- Inner core of the voice-coil motor that moves a disk drive's heads; it returns the magnet's flux.
- Datum: inner face of the yoke's floor, on the axis; heights in mm toward the heads.
- Yoke: soft steel, floor 14 thick with a 20 hole through it. The pole is fixed there for good.
- Magnet ring round it: bore 56.5, from 4 to 54 high, magnetised radially. The field at 53 diameter is about 0.22 T.
- A plastic sleeve with the coil slides between pole and magnet over 21.5. Where it passes the pole it is at least 47.8 inside, and its closed end comes no nearer than 70.
- The pole sits in the drive's sealed, clean air, so it may not rust or shed.
- 4,000 a year.

Flux decides the section. The field carries 0.22 × π × 0.053 × 0.05 = 1.8 mWb into the pole, and all of it leaves through the root. A solid 46 mm bar has 1,660 mm² there and works at about 1.1 T, well below saturation. At 35 mm it would be near 1.9 T, and the coil would lose force.

The same 46 mm leaves 0.9 mm all round to the sleeve at its narrowest. Going larger would narrow the magnetic gap, but at the cost of running clearance.

The pole is 56 mm high, so it covers the magnet with 2 mm to spare. A 19.92 mm spigot, 14 mm long, fills the hole in the yoke's floor with room for adhesive, and the broad shoulder carries flux straight into the floor.

I turn it from free-cutting steel 11SMnPb30, magnetically soft enough here and quick to machine. Five micrometres of nickel keep rust out of the clean air, and a 1 mm chamfer eases the sleeve over the front edge.

The model, in CadQuery:

```python
"""Pole. Z = 0 is its front face and +Z points toward the heads; the inner face of the yoke's floor is at Z = -56."""

import cadquery as cq

YOKE_DEPTH = 56
YOKE_L = 70
POLE_D = 46
POLE_SEAT = 20

result = (
    cq.Workplane("XY")
    .circle(POLE_D / 2)
    .extrude(-YOKE_DEPTH)
    .faces("<Z")
    .workplane()
    .circle(POLE_SEAT / 2 - 0.04)
    .extrude(YOKE_L - YOKE_DEPTH)
    .faces(">Z")
    .edges()
    .chamfer(1)
    .faces("<Z")
    .edges()
    .chamfer(0.5)
)
```
